- Job: draw a tapped brass cage upward so that it clamps a wire beneath a fixed metal bar. The screw's tip bears on the bar.
- Datum: top of the bar, z toward the screwdriver, mm.
- Cage: M3 x 0.5 thread, 4.5 long, from z 0.2 to 4.7 when fully open. It rises 1.9 on the thickest wire and 3.4 on the thinnest.
- The cage's pocket is 6.8 square at its mouth.
- Above is the sealed housing, with a 4.4 driver hole whose inner end is at z 14.7. The screw must never come out through it, and undoing the screw too far must not push the housing off.
- Flat screwdriver, 0.5 N m, about 830 N on the tip.
- Indoors; 440,000 a year.

The awkward case is a fitter who keeps undoing. A fully threaded screw would climb until its head pressed on the housing and then jack the case open. So the lowest 3.5 mm is a plain pilot. With the cage fully open, its thread ends at z 4.7 and the screw's begins at 3.5, so they part after 1.2 mm. The head, 1.8 mm high on an 11.5 mm shank, has 1.4 mm before it touches. The screw then spins idle, kept in line by the pilot.

The head is 5.2 mm, wider than the 4.4 mm hole, and has a slot 0.8 mm wide and deep.

On the thickest wire the thread overlaps by 3.1 mm, or 2.8 after the 0.3 mm chamfer. The pilot is 2.3 mm, thin enough to pass through the M3 thread, and carries 830/4.15 = 200 MPa, so I use a hardened boron steel. At this quantity it is cold headed, with a rolled thread and zinc plating.

CAD program (build123d, mm):

```python
"""Terminal screw. Undone, its thread leaves the cage before its head meets the front housing, and the plain pilot keeps it in line.
Here z = 0 is the underside of the head, 11.5 above the top of the bar when the tip bears on it."""

from build123d import *

SCREW_D = 3
SCREW_L = 11.5
HEAD_D = 5.2
HEAD_H = 1.8
HEAD_SLOT = 0.8
PILOT_D = 2.3
PILOT_L = 3.5
ON_FLOOR = (Align.CENTER, Align.CENTER, Align.MIN)
CUT = Mode.SUBTRACT

with BuildPart() as screw:
    Cylinder(HEAD_D / 2, HEAD_H, align=ON_FLOOR)
    fillet(screw.edges().sort_by(Axis.Z)[-1], 0.3)
    with Locations((0, 0, PILOT_L - SCREW_L)):
        Cylinder(SCREW_D / 2, SCREW_L - PILOT_L, align=ON_FLOOR)
    chamfer(screw.edges().sort_by(Axis.Z)[0], 0.3)
    with Locations((0, 0, -SCREW_L)):
        Cylinder(PILOT_D / 2, PILOT_L, align=ON_FLOOR)
    with Locations((0, 0, HEAD_H)):
        Box(HEAD_D, HEAD_SLOT, 2 * HEAD_SLOT, mode=CUT)

result = screw.part
```
